This shaft joins a flooded motor directly to a small propeller in sea water. It turns at up to 6,800 rpm, carries 1.1 N m at peak, and takes 78 N of thrust in either direction.

Positions are along the axis, x in mm, bow positive:

- Propeller hub: 8 bore up to a 2 mm floor at x = 17.5 to 19.5 with a 6.1 hole. A 1.6 washer and an M6 lock nut 7 high go behind it. A 3 mm spring pin at x = 32 drives it.
- Guard behind the nut: inner face at x = 5.
- Ball bearing, 8 bore, x = 45 to 50. It passes all thrust, through a size 6 DIN 6799 clip on each side.
- Water-lubricated bush, 8.02 bore, x = 110 to 120.
- Rotor, 8 bore, x = 120.5 to 134, held by an M4 set screw at x = 130.
- Nose cone's inner wall: x = 138.

We build 1,600 a year.

Running wet in salt rules out plain steel, so the shaft is 316, turned from bright bar, ground and passivated. It runs from x = 7 to 134, clear of the guard and the nose cone.

Only the bearing's seat is a full 8 mm. The rest is 7.95 mm, so the bearing slides freely along the shaft to its place. A groove 0.75 mm wide and 6 mm in diameter at each side of the seat takes a clip, and the pair passes thrust both ways.

These grooves are the weakest sections that carry torque: 16 x 1,100 / (π x 6³) = 26 MPa, well inside what 316 stands.

At x = 19.5 a shoulder meets the hub's floor, and the M6 thread behind it lets the nut clamp metal on metal. A 3 mm cross hole takes the pin. A flat 5 mm long under the set screw stops the rotor from slipping.

CAD program (build123d, mm):

```python
"""Shaft."""

from build123d import *

BASE_X = 48
PILOT_L = 3
BEARING_BORE = 8
BEARING_L = 5
CLIP_GROOVE = (6, 0.75)
SHAFT_D, SHAFT_X, SHAFT_SHOULDER, SHAFT_FLAT, SHAFT_THREAD = 7.95, (7, 134), 19.5, 3.4, 6
ROTOR_SCREW_X = 130
PIN_X = 32
PIN_D = 3
UP = (Align.CENTER, Align.CENTER, Align.MIN)
BASE_START = BASE_X - PILOT_L
BEARING_END = BASE_START + BEARING_L
CLIP_GROOVES = [(BASE_START - CLIP_GROOVE[1], BASE_START), (BEARING_END, BEARING_END + CLIP_GROOVE[1])]
SHAFT = [(SHAFT_X[0], 2.3), (SHAFT_X[0] + 0.7, SHAFT_THREAD / 2), (SHAFT_SHOULDER - 2, SHAFT_THREAD / 2), (SHAFT_SHOULDER - 2, 2.3), (SHAFT_SHOULDER, 2.3), (SHAFT_SHOULDER, SHAFT_D / 2 - 0.2), (SHAFT_SHOULDER + 0.2, SHAFT_D / 2), (SHAFT_X[1] - 0.5, SHAFT_D / 2), (SHAFT_X[1], SHAFT_D / 2 - 0.5)]
SHAFT_FLAT_X = (ROTOR_SCREW_X - 2.5, ROTOR_SCREW_X + 2.5)

with BuildPart() as shaft:
    with BuildSketch():
        Polygon((SHAFT_X[0], 0), *SHAFT, (SHAFT_X[1], 0), align=None)
        with Locations((BASE_START, 0)):  # seat of the bearing
            Rectangle(BEARING_L, BEARING_BORE / 2, align=Align.MIN)
        with Locations([(start, CLIP_GROOVE[0] / 2) for start, _ in CLIP_GROOVES]):
            Rectangle(CLIP_GROOVE[1], BEARING_BORE, align=Align.MIN, mode=Mode.SUBTRACT)
    revolve(axis=Axis.X)
    with Locations((ROTOR_SCREW_X, 0, SHAFT_FLAT)):
        Box(SHAFT_FLAT_X[1] - SHAFT_FLAT_X[0], SHAFT_D, 2, align=UP, mode=Mode.SUBTRACT)
    with Locations((PIN_X, 0, 0)):
        Hole(PIN_D / 2)  # H12 for a spring pin ISO 8752

result = shaft.part
```
